This hub passes braking torque from a friction disc to a motor shaft while the disc stays free to slide. Measure from the shaft's shoulder, toward the rear.

- Shaft: 28 mm seat, shoulder at 0, circlip at 17. Parallel key 8 × 7 × 14, centred at 8.5, standing 3 mm proud.
- Disc: steel, 1.5 mm thick, at 10 to 11.7. It has 20 internal straight-sided teeth; their tips lie on 40.6 mm and their roots on 44.6 mm.
- Torque: 15.7 N m when the brake slips.
- At assembly the complete brake is lowered over the hub from the rear. The disc inside is out of sight and may lie 1.2 mm off centre.
- Behind the disc, a plate with a conical bore allows 45 mm at 13 and 40 mm at 17.3.
- 6,000 a year.

A spline and a keyway at 6,000 a year suit pressing and sintering in steel: both come straight from the die. Only the bore and the nose are turned afterwards.

The twenty teeth run from 40 to 44 mm. Each takes 15.7 / 0.021 / 20 = 37 N. On the disc's 1.5 mm thickness and about 0.8 mm of straight flank between the rounded corners that is 31 MPa if all share it, far below what steel carries. The keyway is 3.3 mm deep and leaves about 2.4 mm of metal under the tooth roots.

The hub is 17 mm long, so shoulder and circlip hold it without spacers. Full teeth reach past 12 mm, which covers the disc and its float.

From there a cone runs down to 38 mm. That is 2.6 mm less than the disc's tooth tips, so the nose still enters a disc lying 1.3 mm off centre and lifts it true. The same cone keeps clear of the plate behind.

The model, in FreeCAD:

```python
"""Brake hub."""

from math import cos, radians, sin, tan

import FreeCAD as App
import Part
from FreeCAD import Vector

CHAMFER = 0.5
HUB_SEAT_D = 28
KEY_W = 8
HUB_KEY_DEPTH = 3.3
SPLINES = 20
SPLINE_D = 44
SPLINE_ROOT_D = 40
BRAKE_HUB_L = 17
HUB_NOSE_D = 38
HUB_NOSE_L = 5


def polar(r, angle):
    return r * cos(radians(angle)), r * sin(radians(angle))


def turned(point, angle):
    c, s = polar(1, angle)
    return point[0] * c - point[1] * s, point[0] * s + point[1] * c


def figure(points):
    """A polygon through (u, v) or (u, v, corner radius)."""
    bends = []
    for before, corner, after in zip([points[-1], *points], points, [*points[1:], points[0]]):
        at = Vector(corner[0], corner[1], 0)
        radius = sum(corner[2:])
        if not radius:
            bends.append([at])
            continue
        back = (Vector(before[0], before[1], 0) - at).normalize()
        on = (Vector(after[0], after[1], 0) - at).normalize()
        half = back.getAngle(on) / 2
        middle = (back + on).normalize()
        bends.append([
            at + back * (radius / tan(half)),
            at + middle * (radius / sin(half) - radius),
            at + on * (radius / tan(half)),
        ])
    edges = []
    for one, other in zip(bends, [*bends[1:], bends[0]]):
        if len(one) == 3:
            edges.append(Part.Arc(*one).toShape())
        if (one[-1] - other[0]).Length > 1e-6:
            edges.append(Part.LineSegment(one[-1], other[0]).toShape())
    return Part.Face(Part.Wire(edges))


def spline_outline(play=0):
    """Twenty straight-sided teeth."""
    root, tip = SPLINE_ROOT_D / 2 + 2 * play, SPLINE_D / 2 + 2 * play
    tooth = [(root, -2 - play, 0.8), (tip, -1.2 - play, 0.8), (tip, 1.2 + play, 0.8), (root, 2 + play, 0.8)]
    return [(*turned(p, 90 + k * 360 / SPLINES), p[2]) for k in range(SPLINES) for p in tooth]


def hub_bore(diameter, length):
    half_w = (KEY_W + 0.05) / 2
    top = HUB_SEAT_D / 2 + HUB_KEY_DEPTH
    key = figure([(-half_w, 0), (half_w, 0), (half_w, top, 0.25), (-half_w, top, 0.25)])
    bore = Part.makeCylinder(diameter / 2, length)
    return bore.fuse(key.extrude(Vector(0, 0, length))).removeSplitter()


HUB_NOSE = [(HUB_NOSE_D, BRAKE_HUB_L), (SPLINE_D + 2 * CHAMFER, BRAKE_HUB_L - HUB_NOSE_L - CHAMFER)]  # smaller than the disc's teeth, so it finds a disc that lies 1.3 off

hub = figure(spline_outline()).extrude(Vector(0, 0, BRAKE_HUB_L))
hub = hub.cut(hub_bore(HUB_SEAT_D, BRAKE_HUB_L))
hub = hub.cut(Part.makeCone(HUB_SEAT_D / 2 + CHAMFER, HUB_SEAT_D / 2, CHAMFER))

(nose_d, nose_top), (nose_base_d, nose_base) = HUB_NOSE
nose_h = nose_top - nose_base
nose = Part.makeCone(nose_base_d / 2, nose_d / 2, nose_h, Vector(0, 0, nose_base))
around_nose = Part.makeCylinder(nose_base_d / 2, nose_h, Vector(0, 0, nose_base)).cut(nose)
hub = hub.cut(around_nose)

result = hub.removeSplitter()
Part.show(result)
```
